Two axles per toy robot, 400,000 a year, each join an output gear to a drive wheel. Positions in mm along the axis, from the inner face of the inner bush:
- Bushes with a 2 mm bore at 0 to 2 and 10.6 to 12.6.
- The gear's press bore, 1.86 mm, spans 5.5 to 8.7. The gear goes on from the inner end and must stop with its outer face at 8.7.
- From 8.9 to 10.6 there is a free hole of 3.5 mm.
- The wheel's blind press bore, 1.73 mm, runs from 12.9 to its floor at 19.5. The wheel is pressed on last, through the outer bush, against the floor.
- Load: 20 N across the axle at 16.5, and a torque of 42 mN m.
- Inside the inner bush there are 3.5 mm of free length.

The wheel overhangs its bush, so bending decides the material. 20 N on a lever of 3.4 mm gives 68 N mm, and in the 1.75 mm wheel end that is about 129 MPa. Hardened bolt steel takes this with plenty in hand. At this volume the axle is headed from wire.

The body is 1.9 mm and runs in the 2 mm bushes. A collar, 3 mm across and 1.2 long, stops the gear at 8.7. It turns in the free hole and ends 0.7 mm short of the outer bush.

The wheel end steps down to 1.75 mm, so that its knurl passes the bush without scoring it. The gear's seat is knurled too, and the knurls carry the torque in the plastic bores. At 20 mm long, the axle starts 0.5 mm inboard of the inner bush and ends on the wheel's floor. Both ends are chamfered by 0.3 mm as a lead-in.

The part in build123d (millimetres):

```python
"""Axle, drawn along z from its inner end, which lies 0.5 mm inboard of the inner bush's inner face. WHEEL_Z, GEAR_Z and AXLE_Z count from the robot's middle."""

import functools
from build123d import *

WHEEL_Z = 45.4
GEAR_Z = [(30.9, 32.1, 35.4), (32.4, 34.5, 37.8), (35, 37.3, 41.2), (34.9, 38, 41.2)]
AXLE_D = 1.9
AXLE_END_D = 1.75
AXLE_L = 20
AXLE_Z = 32
AXLE_CHAMFER = 0.3
AXLE_COLLAR_D = 3
AXLE_COLLAR_L = 1.2


def polygon(points, plane=Plane.XY):
    with BuildSketch(plane) as sketch:
        Polygon(*points, align=None)
    return sketch.sketch


def half_section(rows):
    """Rows (r, z), to be revolved about z."""
    return polygon(rows, Plane.XZ)


def axle_profile():
    r, end, shoulder = AXLE_D / 2, AXLE_END_D / 2, WHEEL_Z - AXLE_Z
    seat, rim = GEAR_Z[3][2] - AXLE_Z, AXLE_COLLAR_D / 2
    collar = [(r, seat), (rim, seat), (rim, seat + AXLE_COLLAR_L - 0.3), (r, seat + AXLE_COLLAR_L)]
    return [(0, 0), (r - AXLE_CHAMFER, 0), (r, AXLE_CHAMFER), *collar, (r, shoulder), (end, shoulder + 0.2), (end, AXLE_L - AXLE_CHAMFER), (end - AXLE_CHAMFER, AXLE_L), (0, AXLE_L)]


@functools.cache
def make_axle():
    """Knurled under the output gear, which stops on the collar, and under the wheel; the wheel's end is thinner, so that its knurl passes the bush.
    The knurls are not drawn."""
    with BuildPart() as axle:
        revolve(half_section(axle_profile()), Axis.Z)
    return axle.part


result = make_axle()
```
